Under a drone's wing, this part closes the window to the aileron's servo and carries that servo, so that both come out together. The window is 62.6 mm fore and aft by 116.6 mm, with 6.4 mm corners, in a flat 1 mm skin. A ring behind it, 5 mm deep with an opening of 59 x 97 mm, offers pilot holes for 2.2 mm screws on a 42 x 106 mm grid. The servo lies on its side with its output 10.1 mm aft of the window's middle and 10.1 mm above the skin's inner face. Its case is 40.4 x 20 mm, its ears' holes are on 49.5 x 10 mm, and the ears' mounting face lies 19 mm to one side of the middle. Its 25 mm arm comes down through the part, 3 to 7 mm to that side, and pulls fore and aft with up to 92 N. There is 21 mm of height inside. 120 a year.

Plate and servo mount are one piece, so the rod's pull goes straight from the servo to the four cover screws. The pull acts about 15 mm below the skin; 92 N x 15 mm over the 42 mm screw spacing is 33 N, shared by two screws.

Two posts, 8 x 9 mm, rise 19 mm from the plate at the ends of the case, with 0.3 mm of room on either side of it. The servo's ears lie against their faces, and four 2.3 mm holes take its self-tapping screws. The posts stay under the 21 mm limit and, at 57 mm over both, pass the ring's opening with 1 mm a side.

The plate is 62 x 116 mm and 1.6 mm thick, so it stands 0.6 mm proud of the skin; a 1 mm plate would be flush but weaker round the screws. A slot of 28 x 7 mm lets the 4 mm arm swing. Posts on a thin plate suit printing in PA12, without tooling.

CAD program (build123d, mm):

```python
"""Wing servo cover. x aft, z up, from the aileron's hinge line: the window's middle is at x = -61.7, y = 0, the skin's inner face at z = -7.2.

The same functions also make a cover for the tail's curved skin; tail = False makes this one.
"""

from bisect import bisect
from math import atan, degrees, hypot, radians, sin, sqrt
from build123d import *

SIDES = (-1, 1)  # fore and aft, or left and right
SKIN = 1
FLAP = ((1.6, 3), (4, 7.7), (50, 0.8))
FLAP_CHORD = FLAP[2][0]
FLAP_WEDGE = degrees(atan((FLAP[1][1] - FLAP[2][1]) / (FLAP[2][0] - FLAP[1][0])))
HORN_EYE = (14, -24)
ARM, ARM_T, LINK = 25, 4, 62
SERVO_CASE = (40.4, 20)
SERVO_AXIS = 10.1
SERVO_HOLES = (49.5, 10)
SERVO_ARM_Z = 12
SERVO_MID = SERVO_AXIS - SERVO_CASE[0] / 2
BALL_W = 6
BALL_Z = SERVO_ARM_Z + ARM_T + BALL_W / 2
COVER = (62, 116)
COVER_T = 1.6
COVER_R = 6
COVER_SCREWS = (42, 106)
TAIL_FOIL_HALF = ((1, 1.6), (2.5, 2.5), (5, 3.5), (10, 4.8), (20, 6.1), (30, 6.5), (40, 6.4), (50, 6), (60, 5.3), (70, 4.4), (80, 3.2), (90, 1.7), (100, 0))
TAIL_FOIL = (*((-u, -h) for u, h in TAIL_FOIL_HALF[::-1]), (0, 0), *TAIL_FOIL_HALF)
TAIL_LE = 1152
TAIL_CHORD = 206
TAIL_HINGE_X = TAIL_LE + TAIL_CHORD - FLAP_CHORD
MIN_Z = (Align.CENTER, Align.CENTER, Align.MIN)


def frame(origin, z_dir=(0, 0, 1), x_dir=None):
    return Plane(origin=origin, x_dir=x_dir, z_dir=z_dir).location


def grid(x, y):
    return [(i * x / 2, j * y / 2) for i in SIDES for j in SIDES]


def blend(rows, x):
    """The other columns of rows at x, on a curve through them that never overshoots."""
    xs = [r[0] for r in rows]
    k = min(max(bisect(xs, x) - 1, 0), len(rows) - 2)
    h = xs[k + 1] - xs[k]
    t = (x - xs[k]) / h

    def rate(j, i):
        p, q = [(rows[m + 1][i] - rows[m][i]) / (xs[m + 1] - xs[m]) for m in (max(j - 1, 0), min(j, len(rows) - 2))]
        return 2 * p * q / (p + q) if p * q > 0 else 0

    return [(1 + 2 * t) * (1 - t) ** 2 * rows[k][i] + t * (1 - t) ** 2 * h * rate(k, i) + t * t * (3 - 2 * t) * rows[k + 1][i]
            + t * t * (t - 1) * h * rate(k + 1, i) for i in range(1, len(rows[0]))]


def foil_point(foil, chord, share, grow=0, thickness=1):
    """x and z on the inner face of a skin, at a share of the chord (negative below); grow moves it outward."""
    rows = [(sqrt(abs(u) / 100) * (1 if u > 0 else -1), h / 100) for u, h in foil]
    at = lambda s: (s * s * chord, blend(rows, s)[0] * chord * thickness)
    s = sqrt(abs(share)) * (1 if share > 0 else -1)
    (x, z), (x0, z0), (x1, z1) = at(s), at(max(s - 0.002, -1)), at(min(s + 0.002, 1))
    run = hypot(x1 - x0, z1 - z0)
    return x - grow * (z1 - z0) / run, z + grow * (x1 - x0) / run


HINGE_RISE = FLAP_CHORD * sin(radians(FLAP_WEDGE)) + FLAP[2][1]
TAIL_CORE = TAIL_CHORD - 2 * SKIN


def tail_height(x):
    """Half the thickness inside the tail's skins."""
    return foil_point(TAIL_FOIL, TAIL_CORE, (x - TAIL_LE - SKIN) / TAIL_CORE)[1]


def linkage(droop, servo_z):
    """x and z of the servo's axis and of the two balls, from the hinge line, for a surface drawn drooped by that angle."""
    eye = (Rot(0, droop, 0) * Pos(HORN_EYE[0], 0, HORN_EYE[1])).position
    x = eye.X - sqrt(LINK ** 2 - (eye.Z - servo_z + ARM) ** 2)
    return Vector(x, 0, servo_z), Vector(x, 0, servo_z - ARM), eye


WING_LINKAGE, TAIL_LINKAGE = linkage(FLAP_WEDGE, SKIN - HINGE_RISE + SERVO_CASE[1] / 2 + 0.1), linkage(0, 0)


def bay_floor(tail, x):
    """z of the lower skin's inner face in a servo bay, x from the hinge line."""
    return -tail_height(TAIL_HINGE_X + x) if tail else SKIN - HINGE_RISE


def bay_middle(tail):
    return (TAIL_LINKAGE if tail else WING_LINKAGE)[0].X + SERVO_MID


def bay_screws(tail):
    spots = [(bay_middle(tail) + x, y) for x, y in grid(*COVER_SCREWS)]
    return [frame((x, y, bay_floor(tail, x)), (bay_floor(tail, x + 0.5) - bay_floor(tail, x - 0.5), 0, -1)) * Pos(0, 0, COVER_T) for x, y in spots]


def servo_place(tail):
    return frame((TAIL_LINKAGE if tail else WING_LINKAGE)[0] - Vector(0, BALL_Z, 0), (0, 1, 0), (1, 0, 0))


SERVO_SCREWS = [(SERVO_MID + x, y) for x, y in grid(*SERVO_HOLES)]


def bay_layer(tail, length, width, low, high, corner):
    """A rounded plate that follows the lower skin of a servo bay, from low to high above its inner face."""
    middle = bay_middle(tail)
    xs = [middle + k * (length / 2 + 1) / 3 for k in range(-3, 4)]
    with BuildPart() as layer:
        with BuildSketch(Plane.XZ):
            with BuildLine():
                for rise in (low, high):
                    points = [(x, bay_floor(tail, x) + rise) for x in xs]
                    Spline(points) if tail else Line(points[0], points[-1])
                for x in (xs[0], xs[-1]):
                    Line((x, bay_floor(tail, x) + low), (x, bay_floor(tail, x) + high))
            make_face()
        extrude(amount=width, both=True)
        with BuildSketch():
            with Locations((middle, 0)):
                RectangleRounded(length, width, corner)
        extrude(amount=30, both=True, mode=Mode.INTERSECT)
    return layer.part


tail = False

servo = servo_place(tail)
with BuildPart() as cover:
    add(bay_layer(tail, *COVER, -COVER_T, 0, COVER_R))
    for way in SIDES:
        x = bay_middle(tail) + way * (SERVO_CASE[0] / 2 + 4.3)
        floor = bay_floor(tail, x) - COVER_T / 2
        with Locations((x, -BALL_Z - 4.5, floor)):
            Box(8, 9, servo.position.Z + SERVO_CASE[1] / 2 - 1 - floor, align=MIN_Z)
    with Locations(*[servo * Pos(x, y) for x, y in SERVO_SCREWS]):
        Hole(1.15, 9)
    with Locations((servo.position.X, -(BALL_W + ARM_T) / 2, 0)):  # the arm swings in this slot
        Box(28, ARM_T + 3, 60, mode=Mode.SUBTRACT)
    with Locations(*bay_screws(tail)):
        Cylinder(1.2, 8, mode=Mode.SUBTRACT)

result = cover.part
```
